On the screw of a small linear stage, a nut must clamp the inner rings of two bearings, but it cannot reach them. This part carries the force across. Datum: the exposed face of the inner ring. Sizes in mm.
- Shaft: 6 diameter, plain at first, threaded M6 x 0.75 from 6 onward.
- Inner ring: 8.6 outside.
- A fixed cap surrounds the shaft: bore 10, outer face at 5.5. Neither this part nor the nut, 12 across flats, may touch it.
- Clamping force about 1.7 kN; 2.8 kN if the motor stalls.
- It turns with the shaft at up to 4,200 rpm, and must not tilt the rings.
- 400 a year.

Length is the main choice. At 8 mm the nut sits 2.5 mm clear of the fixed cap, and the spacer covers the first 2 mm of thread, so the nut can tighten fully.

The outside is 8.4 mm, just inside the inner ring's 8.6 and 0.8 mm clear of the cap's bore all round. The 6.05 mm bore slides over the shaft. A 0.3 mm lead-in at each end leaves an annulus from 6.65 to 8.4 mm, 20.7 mm², so a 2.8 kN stall presses it with 135 MPa.

Faces out of parallel would cock the bearing rings and bend the shaft. I therefore turn and ream the part, then grind both end faces parallel. Stainless 303 turns easily and needs no coating that would change the length.

The model, in FreeCAD:

```python
"""Bearing spacer."""

import FreeCAD as App
import Part
from FreeCAD import Vector

SPACER_D, SPACER_L, SPACER_BORE, SPACER_LEAD_IN = 8.4, 8, 6.05, 0.3

spacer = Part.makeCylinder(SPACER_D / 2, SPACER_L)
spacer = spacer.cut(Part.makeCylinder(SPACER_BORE / 2, SPACER_L))

bore_rims = [
    e for e in spacer.Edges
    if isinstance(e.Curve, Part.Circle) and abs(e.Curve.Radius - SPACER_BORE / 2) < 1e-6
]
spacer = spacer.makeChamfer(SPACER_LEAD_IN, bore_rims)

result = spacer
Part.show(result)
```
